This part is the floor of a robot's 35 kg camera head and joins its column to the hollow spindle that turns it; heights count from the spindle's 45 mm shoulder, above which the spindle is 40 mm thick up to 15.5 mm and 36 mm thick, with its own O-ring, up to 38 mm. The column, 140 mm outside, starts at 3 mm, with a bore of 133 mm that narrows to 131 mm above 16 mm; eight radial M4 screws through its wall and two M6 dog screws, at the rear and the right, all lie at 10 mm, and a circuit-board stand needs two M4 threads on top, 39 mm left of the axis and 22 mm to each side. The column holds 9.5 bar, its joints must be at least 12.5 mm long beside any seal with a gap of 0.15 mm at most, and the head must lift off whole; 120 are needed a year.

Everything that matters is round and concentric, so I turn it from 6061 and then drill it. A 3 mm rim of 140 mm meets the column's end, and a stepped spigot rises inside.

The upper spigot is 130.95 mm across, a gap of 0.05 mm. It must be turned to h7 and the column bored to H7, 0.04 mm each, so that the gap is 0.13 mm at most. Above its O-ring groove 14.3 mm of plain joint remains. The lower part is 132.9 mm: because of this step, the O-ring slides in past the column's screw holes without touching them. The bore steps from 40 to 36 mm for the same reason at the dog screws. Above the spindle's O-ring the plain joint is 14.3 mm long too; with this bore to H7 and the spindle, 35.94 mm there, to h7, its gap is 0.11 mm at most.

Pressure tries to lift the column off its floor with 0.95 × π/4 × 131² = 12.8 kN. Eight M4 screws share it, 1.6 kN each in shear, in threads 10 mm deep. It also lifts the whole head off the spindle, with 0.95 × π/4 × 36² = 0.97 kN, which the two dog screws hold, 0.48 kN each.

The dog screws have 10 mm of thread beside the spindle. Wider 6.6 mm holes lead to them from outside, so two screws free the whole head.

The model, in build123d:

```python
"""Turntable. The head's floor; z = 0 is its underside, which rests on the spindle's shoulder; x points to the robot's left, y to its rear. It closes the column from below, and two dog screws hold it on the spindle, so that the head lifts off whole."""

import functools
import math
from build123d import *

PITCH = {2: 0.4, 2.5: 0.45, 3: 0.5, 4: 0.7, 5: 0.8, 6: 1, 8: 1.25, 10: 1.5, 16: 1.5, 20: 1.5}  # M16 and M20 are gland threads
CLEAR = {2: 2.4, 2.5: 2.9, 3: 3.4, 4: 4.5, 5: 5.5, 6: 6.6, 8: 9, 10: 11}
X, Y, Z = Vector(1, 0, 0), Vector(0, 1, 0), Vector(0, 0, 1)


def tan(degrees):
    return math.tan(math.radians(degrees))


def polar(r, degrees):
    return r * math.cos(math.radians(degrees)), r * math.sin(math.radians(degrees))


def circle_of(d, count, start=0):
    return [polar(d / 2, start + 360 * k / count) for k in range(count)]


def at_height(points, z):
    return [(x, y, z) for x, y in points]


COLUMN_D = 140
COLUMN_LOW = 637
O_RING_DEPTH = 1.6
O_RING_WIDTH = 2.7
TURNTABLE_LOW, TURNTABLE_TOP, COLUMN_SCREW_Z, TURNTABLE_STEP_Z, TURNTABLE_RING_Z = 634, 672, 644, 650, 654
STUB_D, STUB_SEAL_D, COLUMN_MOUTH_D, COLUMN_SEAT_D = 40, 36, 133, 131  # each O-ring lies on the smaller size, and passes the screw holes untouched
COLUMN_GAP = 0.05
COLUMN_SCREW_WAYS, COLUMN_THREAD_L, HEAD_DOG_WAYS, HEAD_DOG_THREAD_L = [Vector(way) for way in circle_of(2, 8, 22.5)], 10, [Y, -X], 10
DOG_D = 6
STAND_SCREWS = [(39, -22), (39, 22)]


def aim(origin, z_dir, x_dir=None):
    """A place whose z axis points along z_dir."""
    return Plane(origin=origin, z_dir=z_dir, x_dir=x_dir or (Z if abs(Vector(z_dir).Z) < 0.9 else X)).location


def profile(*corners):
    """Half the section of a round piece, from corners (diameter, z) or (diameter, z, chamfer)."""
    spots, points = [Vector(c[0] / 2, c[1]) for c in corners], []
    for k, corner in enumerate(corners):
        beside = (spots[k - 1], spots[(k + 1) % len(spots)]) if len(corner) > 2 else ()
        points += [spots[k] + (other - spots[k]).normalized() * corner[2] for other in beside] or [spots[k]]
    with BuildSketch(Plane.XZ) as half:
        Polygon(*points, align=None)
    return half.sketch


@functools.cache
def tapped(d, depth):
    """A blind tapped hole, down from z = 0, with the tap drill's run-out under it."""
    core, floor = d - PITCH[d], -depth - 2 * PITCH[d]
    with BuildPart() as hole:
        revolve(profile((0, 0), (d, 0), (d, -depth), (core, -depth), (core, floor), (0, floor - core / 2 / tan(70))), Axis.Z)
    return hole.part


def drill_point(d):
    return d / 2 / tan(59)


@functools.cache
def blind(d, depth):
    """A drilled hole, down from z = 0, whose full diameter reaches that depth."""
    with BuildPart() as hole:
        revolve(profile((0, 0), (d, 0), (d, -depth), (0, -depth - drill_point(d))), Axis.Z)
    return hole.part


def ring_groove(d, z):
    """The corners of a groove for a 2 mm O-ring in a spigot of that diameter, from z upward."""
    return [(d, z), (d - 2 * O_RING_DEPTH, z), (d - 2 * O_RING_DEPTH, z + O_RING_WIDTH), (d, z + O_RING_WIDTH)]


def round_mast(ways, d, z):
    """Places on that diameter which look outward."""
    return [aim(way * (d / 2) + Z * z, way) for way in ways]


HEAD_DOG_DEPTH = (COLUMN_MOUTH_D - STUB_D) / 2 - HEAD_DOG_THREAD_L

lip, screws, step, ring, top = (z - TURNTABLE_LOW for z in (COLUMN_LOW, COLUMN_SCREW_Z, TURNTABLE_STEP_Z, TURNTABLE_RING_Z, TURNTABLE_TOP))
mouth, spigot = COLUMN_MOUTH_D - 0.1, COLUMN_SEAT_D - COLUMN_GAP
with BuildPart() as table:
    revolve(profile((STUB_D, 0, 0.7), (COLUMN_D, 0, 0.5), (COLUMN_D, lip), (mouth, lip), (mouth, step - 1), (spigot, step), *ring_groove(spigot, ring), (spigot, top, 1), (STUB_SEAL_D, top, 0.5),
                    (STUB_SEAL_D, step + 3), (STUB_D, step)), Axis.Z)
    with Locations(*round_mast(COLUMN_SCREW_WAYS, COLUMN_MOUTH_D, screws)):
        add(tapped(4, COLUMN_THREAD_L), mode=Mode.SUBTRACT)
    with Locations(*at_height(STAND_SCREWS, top)):
        add(tapped(4, COLUMN_THREAD_L), mode=Mode.SUBTRACT)
    with Locations(*round_mast(HEAD_DOG_WAYS, COLUMN_MOUTH_D, screws)):
        add(blind(CLEAR[DOG_D], HEAD_DOG_DEPTH), mode=Mode.SUBTRACT)
        Hole(DOG_D / 2, COLUMN_MOUTH_D / 2 - 10)

result = table.part
```
